Please design the rear closure of a slide housing that has a stepper motor in its end. All positions are from the middle of the end face's lower edge, which lies on the machine's deck.

- Housing: 120 wide, M4 threads at (±43, 10).
- Cover above it: top at 64, M3 threads in its end at (±56, 60.5).
- Motor: its lead socket stands 4 out of the end face, 14 wide, between 44 and 50 up. The plug goes in from below.
- Lead: 5 thick, drops straight through a grommet in the deck. The grommet is centred on the end face's plane, 25 across and 2 high, and its skin closes tightly round the lead.
- Behind: a fence, 55 from the end face.

The closure carries no load beyond half of a 0.5 kg cover. It must shed splashes from above and behind. We build 200 machines a year, one each.

Socket, plug and grommet all reach past the housing's end, the grommet by 12.5 mm, so a flat plate won't close it. I make a deep cap, milled from 6061-T6 and anodised. At 200 a year a pocket from the solid is simpler than a folded box, and it has no seam of its own for water. Its joints remain. The one with the cover runs straight above the motor's socket, and bare metal there lets splashes creep in, so the cover's end must get a film of silicone sealant before it is screwed to the cap. The joint with the deck needs none: what creeps under the cap is stopped by the grommet, which closes round the lead.

The cap is 120 × 64 and 30 thick. The pocket is 24 deep, which leaves a 6 mm rear wall and 11.5 clear behind the grommet. It is 69 wide and reaches 56 up, 6 above the socket, under an 8 mm roof. It is open below, where the lead goes down into the deck.

The solid sides, 25.5 wide, take the long screws: two M4 into the housing, their heads sunk 4.4, and two M3 into the cover. The pocket's corners have a 9 mm radius.

The part in build123d (millimetres):

```python
"""Y rear cap."""

from functools import cache
from build123d import *

Y_W = 120
Y_H = 64
Y_CAP_T = 30
Y_END_SCREW = (43, 10)
Y_COVER_SCREW = (56, 60.5)
Y_WINDOW = (59, 410, 525)
CLEAR = {3: 3.4, 4: 4.5, 5: 5.5, 6: 6.6, 8: 9}
SINK = {3: 6.5, 4: 8, 5: 10, 6: 11}
PZ = (0, 0, 1)
SIDES = (-1, 1)


def on(way, points):
    """Places at the points, their z toward way."""
    return [Plane(origin=point, z_dir=way).location for point in points]


def outline(points, radius=0):
    """A sketch through the points, its corners rounded."""
    turn = sum(a[0] * b[1] - a[1] * b[0] for a, b in zip(points, [*points[1:], points[0]]))
    with BuildSketch() as sketch:
        Polygon(*(points if turn > 0 else points[::-1]), align=None)
        if radius:
            fillet(sketch.vertices(), radius)
    return sketch.sketch


@cache
def turned(*profile):
    """A body about z from its (radius, z) outline."""
    with BuildPart() as body:
        revolve(Plane.XZ * outline(profile), Axis.Z)
    return body.part


def hole(way, points, *steps):
    """Holes whose mouths look toward way; steps: (diameter, depth) from the mouth inward."""
    profile = [(0, 0), *((d / 2, -depth) for d, depth in steps)]
    with Locations(*on(way, points)):
        add(turned(*profile, *([(0, profile[-1][1])] if profile[-1][0] else [])), mode=Mode.SUBTRACT)


def drill(way, points, d, depth):
    hole(way, points, (d, 0), (d, depth))


def counterbore(way, points, m, sink, depth):
    hole(way, points, (SINK[m], 0), (SINK[m], sink), (CLEAR[m], sink), (CLEAR[m], depth))


def y_end(thickness):
    """An end plate from z = 0 outward, with its screw holes."""
    with BuildSketch() as face:
        Rectangle(Y_W, Y_H, align=(Align.CENTER, Align.MIN))
        fillet(face.vertices().group_by(Axis.Y)[-1], 2)
    extrude(face.sketch, thickness)
    counterbore(PZ, [(s * Y_END_SCREW[0], Y_END_SCREW[1], thickness) for s in SIDES], 4, 4.4, thickness)
    drill(PZ, [(s * Y_COVER_SCREW[0], Y_COVER_SCREW[1], thickness) for s in SIDES], CLEAR[3], thickness)


with BuildPart() as cap:
    y_end(Y_CAP_T)
    with BuildSketch():  # room for the motor's lead and its grommet
        with Locations((0, Y_H / 2 - 15)):
            RectangleRounded(Y_WINDOW[0] + 10, Y_H + 14, 9)
    extrude(amount=Y_CAP_T - 6, mode=Mode.SUBTRACT)

result = cap.part
```
